Oil mist settles on the inside of our collector's door and runs down. It would collect at the bottom seal and drip when the door comes off. We need a piece on the door that leads this oil over the sill and into the cabinet.

The datum is the top edge of the sill's outer face. The door's inner face is upright, 21.8 mm in front of it. Behind the 1.2 mm sill lies an open gutter, 19 mm wide and 420 long. A prefilter panel, 48 mm high, stands above the gutter's rear part. Its underside is 2 mm above the datum. Its front face is 12.5 mm behind the datum, and it must not creep forward more than about 5 mm.

The opening is 432 mm wide, and the door's side seals are 440 apart. The door comes straight off toward the user and may sit 2 mm off in any direction. Build 300 a year, please.

The oil has to cross about 23 mm of open space and fall behind the sill, ahead of the prefilter. A strip with one bend does it: a 16 mm foot flat on the door and a 36 mm lip folded 60 degrees, so that it slopes 30 degrees below level.

The lip's edge ends 31 mm from the door, or 9 mm behind the sill's outer face. That is over the gutter and 3.4 mm from the prefilter, which therefore cannot creep out.

The strip is 436 mm long, to catch nearly all the width between the side seals. That is wider than the opening, so the lip's corners are cut off by 20 mm. Where it enters the opening it is about 417 mm wide, 7 mm clear a side, and the slanted ends steer the oil inward to the gutter.

I use 1.2 mm galvanised DX51D, laser cut, bent, welded to the door and powder coated with it.

CAD program (FreeCAD, mm):

```python
"""Drip lip. It leads the oil on the door over the sill into the gutter, and keeps the prefilter home.

X points up the door and Z into the cabinet. The origin is at the middle of the strip's length, where the
foot meets the bend, on the door's inner face: 29 mm above the datum and 21.8 mm in front of it.
"""

import math

import FreeCAD as App
import Part
from FreeCAD import Vector

T = 1.2
DRIP_L = 436
DRIP_FOOT = 16
DRIP_LEG = 36
DRIP_ANGLE = 60
DRIP_CORNER = 20


def bend(radius, angle):
    """A point of the bend, at an angle from the foot."""
    a = math.radians(angle)
    return Vector(-radius * math.sin(a), -DRIP_L / 2, 2 * T - radius * math.cos(a))


a = math.radians(DRIP_ANGLE)
leg = Vector(-math.cos(a), 0, math.sin(a)) * (DRIP_LEG - 2 * T)

foot_bottom = Vector(DRIP_FOOT, -DRIP_L / 2, 0)
foot_top = Vector(DRIP_FOOT, -DRIP_L / 2, T)
outer = [bend(2 * T, angle) for angle in (0, DRIP_ANGLE / 2, DRIP_ANGLE)]
inner = [bend(T, angle) for angle in (DRIP_ANGLE, DRIP_ANGLE / 2, 0)]

profile = Part.Wire([
    Part.LineSegment(foot_bottom, outer[0]).toShape(),
    Part.Arc(*outer).toShape(),
    Part.LineSegment(outer[2], outer[2] + leg).toShape(),
    Part.LineSegment(outer[2] + leg, inner[0] + leg).toShape(),
    Part.LineSegment(inner[0] + leg, inner[0]).toShape(),
    Part.Arc(*inner).toShape(),
    Part.LineSegment(inner[2], foot_top).toShape(),
    Part.LineSegment(foot_top, foot_bottom).toShape(),
])
lip = Part.Face(profile).extrude(Vector(0, DRIP_L, 0))

# the short edges at the free end of the leg
corners = [e for e in lip.Edges if abs(e.Length - T) < 1e-4 and e.CenterOfMass.x < 0]
result = lip.makeChamfer(DRIP_CORNER, corners)
Part.show(result)
```
